- Saw disc for steel pipe up to 610 mm, under water. Four a year, plus spares.
- Datum: the axis of rotation. At full feed it stops 180 mm above the pipe's crown. Guard walls stand 812 mm from it.
- Hub: a 119.92 mm spigot, clamped between 240 mm flanges by eight M20 bolts on a 200 mm circle. Two 20 mm drive pins sit on the same circle, midway between bolts.
- Cutting tips: carbide, 16 mm wide, 20 mm high and 8 mm thick, with vees in back and foot. Each has an M5 screw and stands at 15 degrees negative rake.
- Bronze pads stand 1.5 mm off both faces near the rim.
- Loads: 8.9 kN m in a stall, and 42 kN pressed on the rim in the disc's plane.
- A crane strop lifts it in on edge.

To pass a 610 mm pipe the rim must reach past 790 mm. A radius of 800 mm does so by 10 mm and clears the guards by 12 mm.

The disc is 10 mm thick, so 16 mm tips leave 3 mm a side for it to lean. It is laser-cut from tempered 450 HB wear plate. Both faces are then ground, because the pads stand only 1.5 mm away.

There are 60 teeth, 84 mm apart, with rounded gullets 34 mm deep to hold chips. Each seat has two ground ridges that fit the tip's vees, so the screw only holds the tip while the ridges take the cut. A 6 mm hole in the seat's corner lets the grinding wheel run out.

In a stall each drive pin takes 8.9 / (2 × 0.1) = 44.5 kN, which is 222 MPa on the disc and well within this steel. Two 30 mm holes at 700 mm radius take the strop. Square edges could cut it, for the disc weighs some 150 kg, so both edges of each hole have a 3 mm radius, milled after the faces are ground. To a strop thicker than 3 mm, such an edge is still sharp, and a carbide tip stands straight above each hole. The strop is therefore used only in a cut-resistant sleeve that runs through the hole and up both faces to beyond the tips.

The part in FreeCAD (millimetres):

```python
"""Blade. Faces, bore and seats are ground."""

import FreeCAD as App
import Part
from FreeCAD import Vector
from math import acos, cos, radians, sin, tan

CLEAR = {4: 4.5, 5: 5.5, 6: 6.6, 8: 9, 10: 11, 12: 13.5, 16: 17.5, 20: 22}
PITCH = {4: 0.7, 5: 0.8, 6: 1, 8: 1.25, 10: 1.5, 12: 1.75, 16: 2, 18: 1.5, 20: 2.5, 22: 1.5, 27: 2}  # M18, M22 and M27: hydraulic ports
BLADE_R, BLADE_T, TEETH, RAKE = 800, 10, 60, 15  # it buckles under 85 kN on the rim; feed and head press with 42 at most
TIP_H, TIP_T, TIP_W, TIP_SCREW, TIP_SCREW_AT, TIP_THREAD = 20, 8, 16, 5, 11, 14
PRISM = 30
SEAT_RELIEF_D = 6
BLADE_LIFT_R, BLADE_LIFT_D, BLADE_LIFTS = 700, 30, 2  # for the strop that holds the blade while it is changed
BLADE_LIFT_EDGE = 3  # radius on both edges of a lifting hole; the strop still needs its sleeve
GULLET = [(14, -34, 8), (38, -34, 12), (52, -14, 10)]  # ahead of and below the cutting edge
SPIGOT_D = 120
FLANGE_PCD = 200
FLANGE_BOLTS = 8
DRIVE_PIN_D = 20
DOWEL_PLAY = 0.1


def circle_of(pcd, count, start=0):
    return [(pcd / 2 * cos(radians(start + k * 360 / count)), pcd / 2 * sin(radians(start + k * 360 / count))) for k in range(count)]


def mirrored(half):
    return half + [(-x, y, r) for x, y, r in reversed(half) if x]


def turned_by(point, angle):
    a = radians(angle)
    return point[0] * cos(a) - point[1] * sin(a), point[0] * sin(a) + point[1] * cos(a)


FLANGE_HOLES, DRIVE_PINS = circle_of(FLANGE_PCD, FLANGE_BOLTS, 22.5), circle_of(FLANGE_PCD, 2)
BLADE_LIFT_HOLES = circle_of(2 * BLADE_LIFT_R, BLADE_LIFTS, 90)


def corner(before, point, after, radius):
    """Start, middle and end of the arc that rounds a corner."""
    u, v = (before - point).normalize(), (after - point).normalize()
    half = acos(u.dot(v)) / 2
    return point + u * (radius / tan(half)), point + (u + v).normalize() * (radius / sin(half) - radius), point + v * (radius / tan(half))


def outline(corners):
    """A face through corners (x, y) or (x, y, radius)."""
    points = [Vector(c[0], c[1], 0) for c in corners]
    bends = [corner(points[k - 1], p, points[(k + 1) % len(points)], c[2]) if len(c) > 2 and c[2] else (p, None, p) for k, (p, c) in enumerate(zip(points, corners))]
    edges = []
    for k, (start, middle, end) in enumerate(bends):
        if (start - bends[k - 1][2]).Length > 1e-6:
            edges.append(Part.LineSegment(bends[k - 1][2], start).toShape())
        if middle is not None:
            edges.append(Part.Arc(start, middle, end).toShape())
    return Part.Face(Part.Wire(edges))


def tapped(size, depth, pitch=None):
    """A blind tapped hole down from z = 0, drilled three pitches deeper."""
    pitch = pitch or PITCH[size]
    core, floor = size - pitch, depth + 3 * pitch
    thread = Part.makeCylinder(size / 2, depth + 1, Vector(0, 0, -depth))  # starts 1 mm above the surface
    drill = Part.makeCylinder(core / 2, floor - depth, Vector(0, 0, -floor))
    point = Part.makeCone(core / 2, 0, core / 2 * tan(radians(20)), Vector(0, 0, -floor), Vector(0, 0, -1))
    return thread.multiFuse([drill, point]).removeSplitter()


def on_tip(ahead, down):
    """A point of the top tooth, from its cutting edge: square to the rake face and down it."""
    x, y = turned_by((ahead, -down), RAKE)
    return x, BLADE_R + y


def tooth_places():
    """Each tip's frame: origin on the rake face at its screw, Z ahead, Y toward the cutting edge."""
    turn = App.Rotation(Vector(0, 0, -1), Vector(*turned_by((0, 1), RAKE), 0), Vector(*turned_by((1, 0), RAKE), 0), "ZXY")
    top = App.Placement(Vector(*on_tip(0, TIP_SCREW_AT), 0), turn)
    return [App.Placement(Vector(0, 0, 0), App.Rotation(Vector(0, 0, 1), k * 360 / TEETH)) * top for k in range(TEETH)]


def ridge(apex, reach):
    return outline(mirrored([(0, apex, 0), (TIP_W, apex - TIP_W * tan(radians(PRISM)), 0), (TIP_W, reach, 0)]))


def seat_room():
    """What lies ahead of a seat's back and above its floor, in the tip's frame."""
    back = ridge(-TIP_T, TIP_T / 2).rotated(Vector(0, 0, 0), Vector(1, 0, 0), 90)
    back = back.translated(Vector(0, TIP_H, 0)).extrude(Vector(0, -2 * TIP_H, 0))
    floor = ridge(TIP_SCREW_AT - TIP_H, TIP_H).translated(Vector(0, 0, -TIP_H)).extrude(Vector(0, 0, 2 * TIP_H))
    return back.common(floor)


SEAT_RELIEFS = [turned_by(on_tip(-TIP_T - SEAT_RELIEF_D / 4, TIP_H + SEAT_RELIEF_D / 4), k * 360 / TEETH) for k in range(TEETH)]  # where the grinding wheel runs out


def blade_outline(stock=0.0):
    """stock is left on each seat's floor and back."""
    seat = [(*on_tip(ahead, down), 0) for ahead, down in ((2, TIP_H - stock), (stock - TIP_T, TIP_H - stock), (stock - TIP_T, 2))]
    tooth = [(x, BLADE_R + y, r) for x, y, r in reversed(GULLET)] + seat
    return outline([(*turned_by(p, k * 360 / TEETH), p[2]) for k in range(TEETH) for p in tooth])


def through(diameter, places):
    """Cylinders that pass through the blade at each (x, y)."""
    return [Part.makeCylinder(diameter / 2, BLADE_T + 2, Vector(x, y, -BLADE_T / 2 - 1)) for x, y in places]


room = seat_room()
blade = blade_outline().translated(Vector(0, 0, -BLADE_T / 2)).extrude(Vector(0, 0, BLADE_T))
blade = blade.cut(
    through(SPIGOT_D, [(0, 0)])
    + through(CLEAR[20], FLANGE_HOLES)
    + through(DRIVE_PIN_D + DOWEL_PLAY, DRIVE_PINS)
    + through(BLADE_LIFT_D, BLADE_LIFT_HOLES)
)
lift_edges = [e for e in blade.Edges if isinstance(e.Curve, Part.Circle) and abs(e.Curve.Radius - BLADE_LIFT_D / 2) < 0.1]
blade = blade.makeFillet(BLADE_LIFT_EDGE, lift_edges)
blade = blade.cut([room.transformed(place.toMatrix()) for place in tooth_places()])
blade = blade.cut(through(SEAT_RELIEF_D, SEAT_RELIEFS))
screw_hole = tapped(TIP_SCREW, TIP_THREAD).translated(Vector(0, 0, -TIP_T))
blade = blade.cut([screw_hole.transformed(place.toMatrix()) for place in tooth_places()])

result = blade.removeSplitter()
Part.show(result)
```
